This off-white cover closes the right-hand drive pod of a tabletop rover. Datum: x right from the machine's centre, y aft from the nose, z up from the table (mm).

- It goes on from the right, up to the side of the machine's body (the bay) at x 77.
- On the way it passes two vertical steering pins with 18 mm flanges at x 90, y 25 and 220, z 81 to 83. They turn 45° each way in use and must stay free.
- Contents, but for the stop button, reach x 121.5 and z 127.6. A circuit board hangs down to z 74 between y 80 and 165.
- M3 threads face down at x 83: y 45, z 84; y 122.5, z 65; y 237.5, z 84.
- It holds a lamp pane 21 × 12 × 1 in the nose at x 98, z 99, and a screen pane 23 × 21 × 1 in the side at y 227, z 112.
- A 5.4 mm stop button passes the side at y 13, z 89; its 7.8 mm flange, at x 121.7 to 122.5, must stay inside.
- Two 1.8 mm key pegs: y 221 and 234, z 95.
- Handled by visitors. Ten a year.

Ten covers do not justify a mould, so it is powder printed in PA12 with 2 mm walls, show face down, then sanded and painted.

The cover is open toward the machine. Two slots 19 mm wide run in from that side through its underside, so it slides past the pins' 18 mm flanges with 0.5 mm to spare on each side.

At both ends the underside is at z 82. The middle drops to a belly at z 63, because the board hangs to z 74. The three screw holes are 3.8 mm, since M3 screws nearly 200 mm apart in a print need the play.

Each pane lies in a rebate 1 mm deep with 0.3 mm round it, flush with the outside, on a ledge of 1.2 mm under the pane. The button's hole is 6.2 mm: free for the 5.4 mm head, too small for its flange.

The outer edge has a softened 4 mm bevel along nose, top and tail. A hatch outline is engraved 0.5 mm deep.

CAD program (build123d, mm):

```python
"""Right pod cover."""

import functools
import math
from build123d import *

WALL = 2  # all sintered shells
GAP = 0.3  # between panels, and across a printed socket and what is glued into it
LEAN = 3  # the noses overhang their feet by this angle
BAY_X = 77
BAY_Z = 86
POD_BEVEL = 4
BLEND = 3
M3_WIDE = 3.8  # where screws stand far apart in a print
POD_X, POD_FRONT, POD_REAR, POD_Z, POD_TOP, POD_R = 125, -2, 244, 82, 130, 7
BELLY_Z, BELLY_YS, BELLY_R = 63, (55, 64, 166, 206), 6
LAMP_X, LAMP_UP, LAMP_W, LAMP_H, LAMP_R = 98, 17, 21, 12, 3
SCREEN_Y, SCREEN_Z, SCREEN_W, SCREEN_H, SCREEN_R = 227, 112, 23, 21, 1.5
PANE_T, PANE_LEDGE = 1, 1.2
KEY_YS = (221, 234)
KEY_Z = 95
KEY_D = 1.8
KEY_SEAM_Z = 87  # a short seam under the keys
HATCH_Y, HATCH_Z, HATCH_W, HATCH_H, HATCH_R, SEAM_W = 16.5, 108.5, 25, 27, 3, 0.5
STOP_Y = 13
STOP_Z = 89
BUTTON_D = 5.4
COVER_SCREW_X, COVER_SCREWS = 83, ((45, POD_Z), (122.5, BELLY_Z), (237.5, POD_Z))  # y, z
LEG_X = 90
AXLE_YS = (25, 220)
KINGPIN_FLANGE_D = 18
X = Vector(1, 0, 0)
Z = Vector(0, 0, 1)
UP = (Align.CENTER, Align.CENTER, Align.MIN)
CUT = Mode.SUBTRACT


def tan(degrees):
    return math.tan(math.radians(degrees))


def at(origin, z=Z, x=None):
    """A place whose z axis points along z."""
    return Plane(origin, x_dir=x, z_dir=z).location


def boss(starts, way, d, length, mode=Mode.ADD):
    """Round bosses or holes from each start along way."""
    with Locations(*[at(start, way) for start in starts]):
        Cylinder(d / 2, length, align=UP, mode=mode)


NOSE = Plane((0, 0, BAY_Z), x_dir=X, z_dir=(0, -1, -tan(LEAN)))
POD_NOSE = Plane((0, POD_FRONT, POD_Z), x_dir=X, z_dir=NOSE.z_dir)
POD_SIDE = Plane.YZ.offset(POD_X)


def bevelled(part, x, low, size, blend):
    """Bevels the edges of the side faces at +-x that lie above low, and softens the bevel."""
    rim = lambda shape, across: [e for e in shape.edges() if abs(abs(e.center().X) - across) < 0.01 and e.bounding_box().size.X < 0.01 and e.center().Z > low]
    part = part.chamfer(size, None, rim(part, x))
    return part.fillet(blend, rim(part, x) + rim(part, x - size)) if blend else part


def pod_outline(inset=0, belly=True):
    """The pod from the side; without its belly it runs on far below."""
    low = POD_Z if belly else BELLY_Z - 10
    under = list(zip(BELLY_YS, (POD_Z, BELLY_Z, BELLY_Z, POD_Z))) if belly else []
    ahead = 1 if belly == "only" else 0
    with BuildSketch() as side:
        Polygon((POD_FRONT + (POD_Z - low) * tan(LEAN) - ahead, low), *under, (POD_REAR + ahead, low), (POD_REAR + ahead, POD_TOP + ahead),
                (POD_FRONT - (POD_TOP - POD_Z) * tan(LEAN) - ahead, POD_TOP + ahead), align=None)
        fillet(side.vertices().group_by(Axis.Y)[-1], POD_R)
        for y, z in under:
            fillet(side.vertices().sort_by_distance((y, z, 0))[0], BELLY_R)
        if inset:
            offset(amount=-inset, kind=Kind.INTERSECTION)
    return side.sketch


@functools.cache
def pod_body(inset=0):
    """The right pod; with an inset, the room inside it, open toward the bay."""
    start = Plane.YZ.offset(BAY_X + 0.2 - inset)
    with BuildPart() as blank:
        extrude(start * pod_outline(inset, belly=False), amount=POD_X - BAY_X - 0.2, dir=X)
    with BuildPart() as under:
        extrude(start * pod_outline(inset, belly="only"), amount=POD_X - BAY_X - 0.2, dir=X)
        if not inset:
            fillet(under.faces().sort_by(Axis.X)[-1].edges().filter_by(lambda e: e.center().Z < POD_Z + 1), 1.5)
    with BuildPart() as body:
        add(bevelled(blank.part, POD_X - inset, POD_Z - 10, POD_BEVEL - inset * (2 - math.sqrt(2)), 0 if inset else BLEND))
        add(under.part, mode=Mode.INTERSECT)
    return body.part


@functools.cache
def make_right_pod_cover():
    with BuildPart() as cover:
        add(pod_body())
        add(pod_body(WALL), mode=CUT)
        for face, spot, (w, h, r) in ((POD_NOSE, (LAMP_X, LAMP_UP), (LAMP_W, LAMP_H, LAMP_R)), (POD_SIDE, (SCREEN_Y, SCREEN_Z), (SCREEN_W, SCREEN_H, SCREEN_R))):
            for grow, deep in ((GAP, PANE_T), (-PANE_LEDGE, WALL + 0.1)):  # a rebate for the pane, and the window
                with BuildSketch(face):
                    with Locations(spot):
                        RectangleRounded(w + 2 * grow, h + 2 * grow, r + grow)
                extrude(amount=-deep, mode=CUT)
        with BuildSketch(POD_SIDE):  # the seam under the keys, and the hatch's seam and catch
            with Locations((sum(KEY_YS) / 2, KEY_SEAM_Z)):
                SlotCenterToCenter(KEY_YS[1] - KEY_YS[0], 1.5 * SEAM_W)
            with Locations((HATCH_Y, HATCH_Z)):
                RectangleRounded(HATCH_W, HATCH_H, HATCH_R)
                RectangleRounded(HATCH_W - 2 * SEAM_W, HATCH_H - 2 * SEAM_W, HATCH_R - SEAM_W, mode=CUT)
            with Locations((HATCH_Y + HATCH_W / 2 - 3, HATCH_Z)):
                SlotOverall(3, 1.2, rotation=90)
        extrude(amount=-SEAM_W, mode=CUT)
        boss([(POD_X, STOP_Y, STOP_Z)], -X, BUTTON_D + 0.8, WALL + 0.1, CUT)
        boss([(POD_X, y, KEY_Z) for y in KEY_YS], -X, KEY_D + GAP, WALL + 0.1, CUT)
        with BuildSketch(Plane.XY.offset(POD_Z)):  # slots that pass the kingpins
            with Locations(*[(LEG_X - 10, y) for y in AXLE_YS]):
                SlotCenterToCenter(20, KINGPIN_FLANGE_D + 1)
        extrude(amount=WALL + 0.1, both=True, mode=CUT)
        boss([(COVER_SCREW_X, y, z) for y, z in COVER_SCREWS], Z, M3_WIDE, WALL, CUT)
    return cover.part


result = make_right_pod_cover()
```
